The front half of a toy robot's left shoulder cap carries the arm, and has to read as metallic blue. The datum is the shoulder axis where it leaves the torso, and the seam with the back half contains that axis. A shaft of 9.1 mm enters there, with a head 12 mm square from 2 to 4 mm out, and has to turn the cap. The arm lifts from hanging to 90° outward about a fore-and-aft axis 14.8 mm out and 1 mm down. Its barrel is 18.6 mm across and 6.8 mm deep on each side of the seam, with a 4.8 mm bore in front and a 7.4 mm bore behind. The neck below it is 12 mm wide. The cap must end the lift both ways. An O-ring behind pushes the barrel forward onto this half. The back half has a 4.6 mm socket and a 2.3 mm screw hole on the lift axis. Build quantity is 200,000 a year.

Splitting the cap through the shoulder axis lets shaft and arm be laid in, and no pin has to be pushed through. This half is injection moulded in ABS with a 1.5 mm wall, 2.5 mm under the raised panel, and sprayed blue before assembly.

A 4.3 mm post on the lift axis is both the arm's front pivot, in its 4.8 mm bore, and the boss for the one screw that closes the cap. Its tip stands 0.8 mm past the seam and locates the back half. Four ribs on the post, 1.2 mm thick and 7.4 mm across in all, begin 6.84 mm from the seam and take the push of the O-ring on their ends. A solid shoulder of that size, with a pilot hole that ends 9 mm from the seam, would make a lump over 7 mm across and 6 mm thick, up to the outer face some 15 mm from the seam, and leave a sink mark that shows through the blue paint. So the pilot hole, too, runs on past the screw to 12 mm from the seam, which leaves about 3 mm of plastic at its end, near the panel's 2.5 mm.

Near the torso, half a square pocket grips the shaft's head, so the cap cannot turn on it.

A slot runs from the underside round the outer end and lets the arm's neck swing. Its edges, some 11 to 14 mm from the lift axis, stop the arm at 0 and 90°. The slot's sides lean 4°, as the mould shuts on itself there. A panel raised by 1 mm dresses the outside.

The model, in CadQuery:

```python
"""Left cap front."""

import math
import cadquery as cq

WALL = 1.5
DRAFT = 1
FAR = 45  # a length that runs out of any shell
WINDOW_LEAN = 4
PILOT_D = 1.6
BOSS_D = 4.3
SPIGOT = 0.8
CORE_DRAFT = 0.6
JOURNAL_D = 9
SHAFT_HEAD = (12, 2, 4)
CAP_ROWS = [(0.4, -13.8, 13.6, 13), (3, -14.5, 14, 13.7), (10, -15, 14.2, 14.2), (18, -14.5, 14.2, 14), (23, -11.5, 13.6, 12.8), (26, -7, 11.6, 10.8), (27.2, -3.5, 9.5, 9)]
CAP_FULLNESS, CAP_PANEL, CAP_SLOT = (4.6, 2.3), (4.6, 20.6, -9, 1), 7.3
CAP_FACET, CAP_FACET_FROM, CAP_FACET_ANGLE = [(-10, -15), (27.4, -15, 13), (27.4, 25), (-10, 25)], 7.6, 33  # round its lower and outer edge
LIFT_AT = (14.8, -1)
ARM_HALF = 6.8
ARM_NECK = 6


def slope(angle):
    return math.tan(math.radians(angle))


def oblong(u0, u1, v0, v1, radius=0):
    return [(u0, v0, radius), (u1, v0, radius), (u1, v1, radius), (u0, v1, radius)]


def outline(corners, depth, grow=0.0):
    """A closed wire through corners (x, z, radius), so deep in front of the parting, grown outward by so much."""
    points = [complex(*c[:2]) for c in corners]
    hand = math.copysign(1, sum((a.conjugate() * b).imag for a, b in zip(points, points[1:] + points[:1])))
    at = lambda p: cq.Vector(p.real, -depth, p.imag)
    bends = []
    for k, p in enumerate(points):
        come, go = ((b - a) / abs(b - a) for a, b in ((points[k - 1], p), (p, points[(k + 1) % len(points)])))
        turn = math.atan2((go / come).imag, (go / come).real)
        out = -1j * hand * (come + go) / abs(come + go)
        p += out * grow / math.cos(turn / 2)
        convex = math.copysign(1, turn * hand)
        radius = max(corners[k][2] + grow * convex, 0.2) if corners[k][2:] and corners[k][2] else 0
        run = radius * abs(math.tan(turn / 2))
        bends.append((p - come * run, p - out * convex * radius * (1 / math.cos(turn / 2) - 1), p + go * run))
    edges = []
    for (start, middle, end), following in zip(bends, bends[1:] + bends[:1]):
        if abs(end - start) > 1e-6:
            edges.append(cq.Edge.makeThreePointArc(at(start), at(middle), at(end)))
        if abs(following[0] - end) > 1e-6:
            edges.append(cq.Edge.makeLine(at(end), at(following[0])))
    return cq.Wire.assembleEdges(edges)


def tiers(corners, *levels):
    """A loft through one outline at several (depth, grow)."""
    return cq.Workplane(obj=cq.Solid.makeLoft([outline(corners, *level) for level in levels], True))


def prism(corners, start, end, draft=DRAFT, grow=0.0):
    """An extrusion that has the outline's size at start and narrows by the draft; a negative draft widens it."""
    return tiers(corners, (start, grow), (end, grow - abs(end - start) * slope(draft)))


def post(at, d, start, end, draft):
    """A round post or hole, d across at start, that narrows by the draft; a negative draft widens it."""
    length = end - start
    return cq.Workplane(obj=cq.Solid.makeCone(d / 2, d / 2 - length * slope(draft), length, cq.Vector(at[0], -start, at[1]), cq.Vector(0, -1, 0)))


def section(along, low, high, height, full_low, full_high, base=0.0, lean=0.0):
    """Half a section of a shell: from low to high on the parting, and so high toward the front."""
    widest = (low + high) / 2
    a, b = ((2 ** (-1 / n) - 0.5) / 0.375 for n in (full_low, full_high))
    draft = height * slope(1.5 * DRAFT)
    poles = [(low, base), (low + a * draft, a * height), (widest + a * (low - widest + draft), height), (widest, height), (widest + b * (high - widest - draft), height), (high - b * draft, b * height), (high, base)]
    points = [cq.Vector(along + lean * w, -w, u) for u, w in poles]
    return cq.Wire.assembleEdges([cq.Edge.makeBezier(points[:4]), cq.Edge.makeBezier(points[3:]), cq.Edge.makeLine(points[-1], points[0])])


def evenly(rows, count):
    """So many rows at even steps, on curves that pass through the given ones and never overshoot them."""
    steps = [math.hypot(b[0] - a[0], max(abs(v - u) for u, v in zip(a[1:4], b[1:4]))) for a, b in zip(rows, rows[1:])]
    rates = [[(v - u) / h for u, v in zip(a, b)] for a, b, h in zip(rows, rows[1:], steps)]
    slopes = [rates[0], *([2 * p * q / (p + q) if p * q > 0 else 0 for p, q in zip(a, b)] for a, b in zip(rates, rates[1:])), rates[-1]]
    run, out = [0], []
    for h in steps:
        run.append(run[-1] + h)
    for i in range(count):
        s = run[-1] * i / (count - 1)
        k = min(sum(r <= s for r in run), len(steps)) - 1
        t, h = (s - run[k]) / steps[k], steps[k]
        out.append([(1 + 2 * t) * (1 - t) ** 2 * a + t * (1 - t) ** 2 * h * p + t * t * (3 - 2 * t) * b + t * t * (t - 1) * h * q for a, b, p, q in zip(rows[k], rows[k + 1], slopes[k], slopes[k + 1])])
    return out


def half(rows, wall=0.0, count=12):
    """One half of a smooth body through rows (along, low, high, height, fullness, fullness), with draft on its ends.
    With a wall: the room inside it, which reaches past the parting."""
    if wall:
        fine, rows = evenly(rows, 240), []
        first, last = fine[0][0] + wall, fine[-1][0] - wall
        for row in ([min(max(r[0], first), last), *r[1:]] for r in fine[::4]):
            near = [(r, math.sqrt(wall**2 - (r[0] - row[0]) ** 2)) for r in fine if abs(r[0] - row[0]) < wall]
            row[1:4] = max(r[1] + d for r, d in near), min(r[2] - d for r, d in near), min(r[3] - d for r, d in near)
            if row[3] > 0.8 and row[2] - row[1] > 2 and (not rows or row[0] > rows[-1][0] + 0.01):
                rows.append(row)
    sections = [section(*row, base=-0.5 * bool(wall), lean=slope(0.7 * DRAFT) * (1 - 2 * k / (count - 1))) for k, row in enumerate(evenly(rows, count))]
    return cq.Workplane(obj=cq.Solid.makeLoft(sections))


CAP_SCREW = (*LIFT_AT, 12)  # the pilot runs on past the screw, to core the post

rows = [(*row, *CAP_FULLNESS) for row in CAP_ROWS]
(start, end, bottom, rise), (x, z), (size, near, far) = CAP_PANEL, LIFT_AT, SHAFT_HEAD
neck, depth = ARM_NECK + 0.1, max(row[3] for row in CAP_ROWS)


def facet(wall):
    return tiers(CAP_FACET, *((y, (CAP_FACET_FROM - y) * slope(CAP_FACET_ANGLE) - 1.2 * wall) for y in (-1, depth + 3)))


# a cross of ribs on which the arm's barrel bears; a solid shoulder would leave a sink mark in the painted face
supports = post(CAP_SCREW, BOSS_D, -SPIGOT, FAR, -CORE_DRAFT)
for wide, high in ((3.7, 0.6), (0.6, 3.7)):
    supports = supports.union(prism(oblong(x - wide, x + wide, z - high, z + high), ARM_HALF + 0.04, FAR, -CORE_DRAFT))

# a raised panel outside
panel = half([(at, low - rise, high + rise, deep + rise, *CAP_FULLNESS) for at, low, high, deep in CAP_ROWS]).intersect(
    tiers(oblong(start, end, bottom, 20, 5.5), (-1, 0.9), (depth - 2, 0.6), (depth + 2, -2.2))
)

# the room inside, with a pocket for the shaft's square head
pocket = prism(oblong(-1, far + 1.3, -size / 2 - 1.3, size / 2 + 1.3), -1, 20, -CORE_DRAFT)
room = (
    half(rows, WALL)
    .intersect(facet(WALL))
    .cut(supports)
    .cut(pocket)
    .union(prism(oblong(near - 0.1, far + 0.1, -size / 2 - 0.12, size / 2 + 0.12), -1, size / 2 + 0.05, CORE_DRAFT))
    .union(prism(oblong(near + 0.1, far - 0.1, -4.4, 4.4), 0, 11.2, CORE_DRAFT))
)

# the shaft's journal, and a slot for the arm
journal = cq.Workplane("YZ", origin=(-1, 0, 0)).circle((JOURNAL_D + 0.2) / 2).extrude(near + 1.5)
slot = prism(
    [(x - neck, -20), (32, -20), (32, z + neck), (x + 8, z + neck), (x + 6, z + 8.5, 2), (x - neck, z + 6)],
    -1, CAP_SLOT, WINDOW_LEAN, 0.44,
).cut(supports)

# the end of the post, which stands past the parting and locates the other shell
boss_tip = (
    cq.Workplane("XZ", origin=(x, SPIGOT, z))
    .circle(BOSS_D / 2)
    .extrude(SPIGOT + 0.2)
    .faces(">Y")
    .chamfer(0.3)
)
pilot = post(CAP_SCREW, PILOT_D + 0.06, -1, CAP_SCREW[2], CORE_DRAFT)

result = (
    half(rows)
    .intersect(facet(0))
    .union(panel)
    .cut(room)
    .cut(journal)
    .cut(slot)
    .union(boss_tip)
    .cut(pilot)
)
```
